- Holds a vehicle's battery down in its tray.
- Datum: the deck surface beside the battery, and the battery's middle.
- Battery: 46 kg, 460 mm long, 250 mm wide. Its top is 115 mm above the deck.
- On top, two handles leave 136 mm free between them across the width; the terminals lie outside the handles.
- The deck begins 254 mm from the middle at each end and has an M8 thread at ±285 mm.
- Load: a jolt of 1 g upward, net, or 450 N. The tray takes the forces across the battery, but its ends are open: lengthwise, a stop at 1.5 m/s² pushes the battery against the strap with 69 N.
- The battery is lifted out upward for replacement.
- Dry, dusty, under a cover.
- 50 a year.

Fifty a year suits a bent strip with no tool of its own: 4 mm S235, 40 mm wide, laser cut and folded on the brake, then zinc plated. It runs lengthwise over the middle of the battery, well inside the 136 mm between the handles.

The legs stand 468 mm apart inside, 4 mm clear of the battery at each end. That gap equals the inside bend radius, so the top lies flat on the case while the bends clear its edges. The feet turn outward to ±300 mm and have 9 mm holes over the deck's threads.

Under the jolt each foot holds 225 N, at up to 49 mm from its leg. At the screw the 9 mm hole leaves 31 × 4 mm, with 83 mm³ of section modulus, so the stress is about 133 N/mm², under the 235 N/mm² at which S235 yields. Lengthwise, a leg stops the battery after 4 mm. Even if that leg alone takes the 69 N at its top, 115 mm up, the stress at the hole is about 96 N/mm². Two screws free the battery.

CAD program (build123d, mm):

```python
"""Battery strap. Its feet lie on z = 0."""

from build123d import *

CLEAR = {3: 3.4, 4: 4.5, 5: 5.5, 6: 6.6, 8: 9, 10: 11, 12: 13.5}
BRACKET_T = 4
FLOOR_TOP = 50
DECK_UNDER, DECK_T = 195, 10
DECK_TOP = DECK_UNDER + DECK_T
BATTERY = (460, 250, 260)
MAT_T = 6
BATTERY_Z = FLOOR_TOP + BRACKET_T + MAT_T
HOLD_W, HOLD_SCREW_X = 40, 285


def holes(diameter, places, depth=None):
    with Locations(*places):
        Hole(diameter / 2, depth)


def bent_strip(corners, thickness=BRACKET_T, plane=Plane.XZ):
    """The edge of a bent bracket, through the corners of its middle line; every bend has one thickness as its inner radius."""
    with BuildSketch(plane) as edge:
        with BuildLine():
            FilletPolyline(*corners, radius=1.5 * thickness)
        trace(line_width=thickness)
    return edge.sketch


BATTERY_TOP = BATTERY_Z + BATTERY[2]
HOLD_LEG, HOLD_TOP = (BATTERY[0] + 3 * BRACKET_T) / 2, BATTERY_TOP - DECK_TOP + BRACKET_T / 2
HOLD_HALF = [(HOLD_LEG, HOLD_TOP), (HOLD_LEG, BRACKET_T / 2), (HOLD_SCREW_X + 15, BRACKET_T / 2)]
HOLD_LINE = [(-x, z) for x, z in reversed(HOLD_HALF)] + HOLD_HALF

with BuildPart() as strap:
    extrude(bent_strip(HOLD_LINE), HOLD_W / 2, both=True)
    holes(CLEAR[8], [(-HOLD_SCREW_X, 0), (HOLD_SCREW_X, 0)])

result = strap.part
```
